A carrying strap, up to 7 mm wide and 2 mm thick at its end, is threaded along the seam of a handheld instrument's two-part housing through this part, which must take a 70 N snatch straight out from the housing. With the skin on the seam as datum, the opening is 12 mm long along the seam; the housing's edges fill the band from 1.5 to 3.1 mm below the datum and stand 11 mm apart across the seam, while above and below that band the opening is 16 mm wide, with 6 mm of free depth in all. The housing closes round the part from both sides, and the yearly need is 3,000, for use at 0 to 40 °C.

The housing's edges can carry the load, so the eye needs no screw: a groove down each side takes them, with 0.1 mm of play all round. An inner flange lies behind each edge, 1.3 mm thick in the middle and drafted to 1.1 mm at its ends. Half the snatch, 35 N at about 1.3 mm from the flange's root, gives 16 MPa on the mean thickness of 1.2 mm.

The slot is 8 x 3.8 mm at its wide end. At least 2.4 mm of its height stands above the skin, so the strap passes along the seam. Over it lies a bridge about 1.4 mm thick and 11.8 mm long. With 70 N at the middle of the 8 mm span and the ends held, that is 70 N·mm on 3.85 mm³, or 18 MPa. PC-ABS bears about 42 MPa for a short pull.

The eye is injection moulded along its slot, so one core forms the hole and no slide is needed. The slot tapers by 1° for that. The outer shoulders slope down toward the housing.

CAD program (CadQuery, mm):

```python
"""Strap eye."""

import math

import cadquery as cq

EYE_L = 12
PLAY = 0.2


def eye_blank(inset):
    half = [(8, -4.6), (8, -3.1), (5.5, -3.1), (5.5, -1.5), (8, -1.5), (8, 1), (5.5, 4.2)]
    points = half + [(-y, z) for y, z in reversed(half)]
    outline = cq.Workplane("YZ").polyline(points).close().val()

    # widest in the middle, drafted 1 degree towards both ends
    length = EYE_L / 2 - inset
    draft = length * math.tan(math.radians(1))
    middle = outline.offset2D(-inset, "intersection")[0]
    end = outline.offset2D(-inset - draft, "intersection")[0].translate(cq.Vector(length, 0, 0))
    side = cq.Workplane(obj=cq.Solid.makeLoft([middle, end], True))
    return side.mirror("YZ", union=True)


slot = (
    cq.Workplane(cq.Plane(origin=(EYE_L / 2, 0, 0.8), xDir=(0, 1, 0), normal=(-1, 0, 0)))
    .placeSketch(cq.Sketch().rect(8, 3.8).vertices().fillet(1.2))
    .extrude(EYE_L, taper=1)
)

result = eye_blank(PLAY / 2).cut(slot)
```
